A robot's elbow has a hollow reducer with the cables running through it, so its motor stands beside the axis. This gear brings the motor's torque to the reducer's input. Depths are in mm from the input's end face, positive away from the reducer.

- Input: 76 across, six M5 threads on a 62 circle.
- A fixed pipe, 40 across, runs through the middle.
- Motor pinion: 24 teeth, module 1.5, 20°, its axis 90 away, teeth from −4 to 14.
- Room: 152 across; a rough cast floor at 15. Nothing, screw heads included, may touch it.
- Torque 23 N m steady and 57 N m peak, at 1,100 rpm, in grease.
- Teeth must run true to the input. No gear grinder is available.
- 1,500 a year.

Centres of 90 mm with a 24-tooth pinion give 96 teeth. The tips are 147 mm across, 2.5 mm clear of the room's wall.

The gear centres on the input by a recess 76 mm wide and 3 mm deep. That bore is ground first, and the teeth are finish-hobbed on it, so they run true without tooth grinding. 42CrMo4 is tempered before hobbing and nitrided after; there is no quench to distort the teeth.

The face is 16 mm wide, from −3 to 13 mm, inside the pinion's width and 2 mm off the cast floor. At 57 N m the teeth carry 790 N, about 75 MPa at their roots.

The screws bear on a web 7 mm thick. Their 5 mm heads end at 12 mm, below the gear's face. A 44 mm bore clears the pipe by 2 mm all round.

The part in CadQuery (millimetres):

```python
"""J3 centre gear."""

import math
import cadquery as cq

CLEAR = {3: 3.4, 4: 4.5, 5: 5.5, 6: 6.6, 8: 9, 10: 11, 12: 13.5, 16: 18}
GEAR_PILOT, BACKLASH = 3, 0.06

module, wheel, width = 1.5, 96, 16
bore, hub, pcd, screw = 44, 76, 62, 5
edge = 0.5


def polar(r, angle):
    return r * math.cos(math.radians(angle)), r * math.sin(math.radians(angle))


def gear_outline(module, teeth, z):
    """Involute teeth of 20 degrees, the first on +x."""
    # The gears are finish-hobbed in steel tempered to 30 HRC, and then gas-nitrided 0.3 deep to 600 HV, with no quench to move their teeth;
    pitch, base = module * teeth / 2, module * teeth / 2 * math.cos(math.radians(20))
    tip, root = pitch + module, pitch - 1.25 * module
    middle, step = (root + tip) / 2, 360 / teeth

    def roll(r):
        return math.tan(math.acos(base / r)) - math.acos(base / r)

    def half(r):
        return math.degrees(math.pi / (2 * teeth) - BACKLASH / (2 * pitch) + roll(pitch) - roll(r))

    profile = cq.Workplane("XY", origin=(0, 0, z)).moveTo(*polar(root, -half(root)))
    for k in range(teeth):
        mid = k * step
        profile = (
            profile
            .threePointArc(polar(middle, mid - half(middle)), polar(tip, mid - half(tip)))
            .threePointArc(polar(tip, mid), polar(tip, mid + half(tip)))
            .threePointArc(polar(middle, mid + half(middle)), polar(root, mid + half(root)))
            .threePointArc(polar(root, mid + step / 2), polar(root, mid + step - half(root)))
        )
    return profile.close()


top = width - GEAR_PILOT
web = top - screw - 1  # height of the screws' seat over the reducer's input face
recess = round(module * (wheel - 10))

# Steps of the inside, with the edges that stand out chamfered
inside = (
    cq.Workplane("XZ")
    .polyline([
        (0, -GEAR_PILOT),
        (hub / 2 + edge, -GEAR_PILOT),
        (hub / 2, -GEAR_PILOT + edge),
        (hub / 2, 0),
        (bore / 2 + edge, 0),
        (bore / 2, edge),
        (bore / 2, web - edge),
        (bore / 2 + edge, web),
        (recess / 2, web),
        (recess / 2, top - edge),
        (recess / 2 + edge, top),
        (0, top),
    ])
    .close()
    .revolve(360, (0, 0, 0), (0, 1, 0))
)

screws = (
    cq.Workplane("XY")
    .polarArray(pcd / 2, 0, 360, 6)
    .circle(CLEAR[screw] / 2)
    .extrude(web)
)

gear = gear_outline(module, wheel, -GEAR_PILOT).extrude(width).cut(inside).cut(screws)

result = gear
```
